This sliding part sets the length of a robot's lower leg over 100 mm in steps of 10, and 100 are made a year. The datum is the top edge of the ankle block. The block has a groove 35.06 mm wide and 2.5 deep that runs 32.5 mm down from that edge, with four M5 screws at ±10 mm, 8 and 24 mm down. Above, the part enters a guide of 35.2 × 15.16 mm whose mouth stands from 3 to 103 mm above the datum and which is free for 147 mm. A fixed post of 7 mm crosses the guide on its middle, 16 mm inside the mouth, and must stop the travel at both ends. A sprung 5 mm pin enters 33 mm inside, 10.5 mm off the middle. The leg carries 50 N m in its plane of swing and 21 N m sideways.

The guide fixes the section at 35 × 15 mm; the length is free. At 178 mm the bar still has 43 mm in the guide at the longest setting, and at the shortest its end stays 4 mm off the guide's bottom.

A slot 7.2 mm wide on the middle runs over the post, and its ends are the stops. Eleven holes of 5.1 mm beside it, 10 mm apart, take the pin; a small lead-in helps it find them.

Pockets on both sides of the slot save weight and leave a floor of 2.5 mm. The weakest section lies where two pockets flank the slot. There 50 N m gives about 25 MPa and the sideways 21 N m about 37 MPa, so 6061 is ample.

The pockets are milled from one face and the holes' lead-ins from the other, where the pin enters. Its lower 32 mm fill the block's groove, whose flanks take the swing load, and the M5 threads run through the full 15 mm.

The model, in CadQuery:

```python
"""Shank slider."""

import cadquery as cq

SLIDER_W = 35
SLIDER_T = 15
SLIDER_IN = 73
TONGUE_L = 32
INDEX_PITCH, INDEX_X, INDEX_UP, POST_UP, POST_D = 10, 10.5, 33, 16, 7  # pin and post, above the guide's mouth


def oblong(x0, y0, x1, y1, r, z0, z1):
    """A block between two corners, with its upright edges rounded."""
    return (
        cq.Workplane("XY", origin=(x0, y0, z0))
        .box(x1 - x0, y1 - y0, z1 - z0, centered=False)
        .edges("|Z")
        .fillet(r)
    )


def tongue_screws(end):
    return [(x, end - y) for x in (10, -10) for y in (8, 24)]


shortest, longest = -70, 30
gap = 3 - shortest  # from the block's top edge to the guide's mouth, as set

# y = 0 at the ankle block's top edge, y up the leg
bar = oblong(-SLIDER_W / 2, -TONGUE_L, SLIDER_W / 2, gap + SLIDER_IN, 5, 0, SLIDER_T)

# slot for the post
bar = (
    bar.faces(">Z")
    .workplane(origin=(0, 0, 0))
    .center(0, gap + POST_UP + (shortest + longest) / 2)
    .slot2D(longest - shortest + POST_D + 0.2, POST_D + 0.2, 90)
    .cutThruAll()
)

# index holes, with a lead-in at the underside
bar = (
    bar.faces(">Z")
    .workplane(origin=(0, 0, 0))
    .pushPoints([(INDEX_X, gap + INDEX_UP + y) for y in range(shortest, longest + 1, INDEX_PITCH)])
    .hole(5.1)
    .faces("<Z")
    .edges(cq.selectors.RadiusNthSelector(0))
    .chamfer(0.4)
)

# tongue screws
bar = (
    bar.faces(">Z")
    .workplane(origin=(0, 0, 0))
    .pushPoints(tongue_screws(0))
    .hole(5)
)

# pockets
bar = bar.cut(oblong(-13.5, 6, -6, gap + SLIDER_IN - 8, 3.5, 2.5, SLIDER_T))
bar = bar.cut(oblong(6, 6, 13.5, 29, 3.5, 2.5, SLIDER_T))

result = bar
```
